In a five-stage servo train, the second gear takes drive at its top and gives it out below, carrying 86 mN m at stall and idling at 2,130 rpm. It spins on a fixed, hardened 0.8 mm pin between two bronze shims, whose facing sides are at z 0 and z 3.3. Its driver has 10 teeth of module 0.15, shifted by +0.3, at 3.975 mm from the pin and from z 1.9 to 3.2; the ratio is 4.3:1. On the opposite side, at 4.4 mm, it drives a wheel of 34 teeth, module 0.2, shifted by -0.3, from z 0.1 to 1.9, at 3.4:1. That wheel's hub, 1.9 mm across, stands beside this gear above z 1.9. Pressure angles are 25 degrees. The shop makes 5,000 a year, cuts no teeth under module 0.3 and can't grind so small a bore once it is hard.

Both sets of teeth are finer than the shop can cut, so the gear is metal injection moulded in one piece, wheel and pinion together. At stall the pinion's teeth carry 86 N at the pitch circle, which is why it is 16MnCr5, case-hardened.

The ratios give 43 teeth above and 10 below. The wheel is 6.66 mm across and 1 mm thick, and passes the neighbour's hub with 0.12 mm to spare. It starts at z 2.2, which is 0.3 mm above the wheel that the pinion drives. The pinion fills the 2.2 mm below it. Its positive shift keeps ten teeth free of undercut.

The bore has to be right before hardening, so it is moulded small and reamed. At 0.82 mm it has 0.02 mm of play on the pin, and leaves 0.40 mm of steel under the pinion's roots. The whole gear is 3.2 mm long, for 0.1 mm of end float.

The part in CadQuery (millimetres):

```python
"""Second gear."""

import math
import cadquery as cq

SMALL_LEAD_IN = 0.1
STAGES = {
    2: dict(module=0.15, pinion=10, wheel=43, face=1, z=31.7, backlash=0.03),
    3: dict(module=0.2, pinion=10, wheel=34, face=1.8, z=29.6, backlash=0.03),
}
PRESSURE_ANGLE, SHIFT, PINION_ADDENDUM, DEDENDUM = 25, 0.3, 0.95, 1.25  # in modules; pinions are shifted out, wheels in
END_PLAY = 0.1
CEILING_Z, SPIGOT_Z = 33, 29.3
PINS = {2: dict(d=0.8, floor=SPIGOT_Z, ceiling=CEILING_Z, play=0.02)}
SHIM_T = 0.2
GEAR_Z = {n: p["floor"] + SHIM_T for n, p in PINS.items()}
GEAR_TOP_Z = {n: p["ceiling"] - END_PLAY - SHIM_T for n, p in PINS.items()}


def polar(radius, degrees):
    return radius * math.cos(math.radians(degrees)), radius * math.sin(math.radians(degrees))


def seat(d, length, lead_in):
    """A flat-ended bore up from z = 0, with a chamfered mouth."""
    r = d / 2
    return (
        cq.Workplane("XZ")
        .polyline([(0, 0), (r + lead_in, 0), (r, lead_in), (r, length), (0, length)])
        .close()
        .revolve(360, (0, 0, 0), (0, 1, 0))
    )


def pinion_d(n):
    return STAGES[n]["module"] * (STAGES[n]["pinion"] + 2 * PINION_ADDENDUM + 2 * SHIFT)


def wheel_d(n):
    return STAGES[n]["module"] * (STAGES[n]["wheel"] + 2 - 2 * SHIFT)


def toothed(z, module, teeth, shift, outer_d, backlash=0):
    """Involute teeth, two arcs a flank, with rounded roots; one tooth points along +x."""
    alpha, pitch_r = math.radians(PRESSURE_ANGLE), module * teeth / 2
    base, root, tip = pitch_r * math.cos(alpha), pitch_r + module * (shift - DEDENDUM), outer_d / 2
    thickness = module * (math.pi / 2 + 2 * shift * math.tan(alpha)) - backlash
    roll = lambda r: math.sqrt(max(0, (r / base) ** 2 - 1))
    half = lambda r: math.degrees(thickness / (2 * pitch_r) + math.tan(alpha) - alpha - roll(r) + math.atan(roll(r)))
    foot, step = max(base, root + 0.25 * module), 360 / teeth
    radii = [foot + share * (tip - foot) for share in (0, 0.12, 0.35, 0.65, 1)]
    plan = cq.Workplane("XY", origin=(0, 0, z)).moveTo(*polar(foot, -half(foot)))
    for at in (k * step for k in range(teeth)):
        rising, falling = [polar(r, at - half(r)) for r in radii], [polar(r, at + half(r)) for r in reversed(radii)]
        tooth = [*rising, polar(tip, at), *falling, polar(root, at + step / 2), polar(foot, at + step - half(foot))]
        for k in range(1, len(tooth), 2):
            plan = plan.threePointArc(tooth[k], tooth[k + 1])
    return plan.close()


def pinion_plan(n, z):
    return toothed(z, STAGES[n]["module"], STAGES[n]["pinion"], SHIFT, pinion_d(n))


def wheel_plan(n, z):
    return toothed(z, STAGES[n]["module"], STAGES[n]["wheel"], -SHIFT, wheel_d(n), STAGES[n]["backlash"])


def gear_heights(n):
    """The underside of gear n's wheel, and its whole length, from its lower end."""
    return tuple(round(z - GEAR_Z[n], 3) for z in (STAGES[n]["z"], GEAR_TOP_Z[n]))


def gear_bore(n):
    return PINS[n]["d"] + PINS[n]["play"]


def second_gear(bore):
    """Pinion 3 under wheel 2, with a bore chamfered at its lower end."""
    low, length = gear_heights(2)
    return (
        pinion_plan(3, 0)
        .extrude(low)
        .union(wheel_plan(2, low).extrude(length - low))
        .cut(seat(bore, length, SMALL_LEAD_IN))
    )


result = second_gear(gear_bore(2))
```
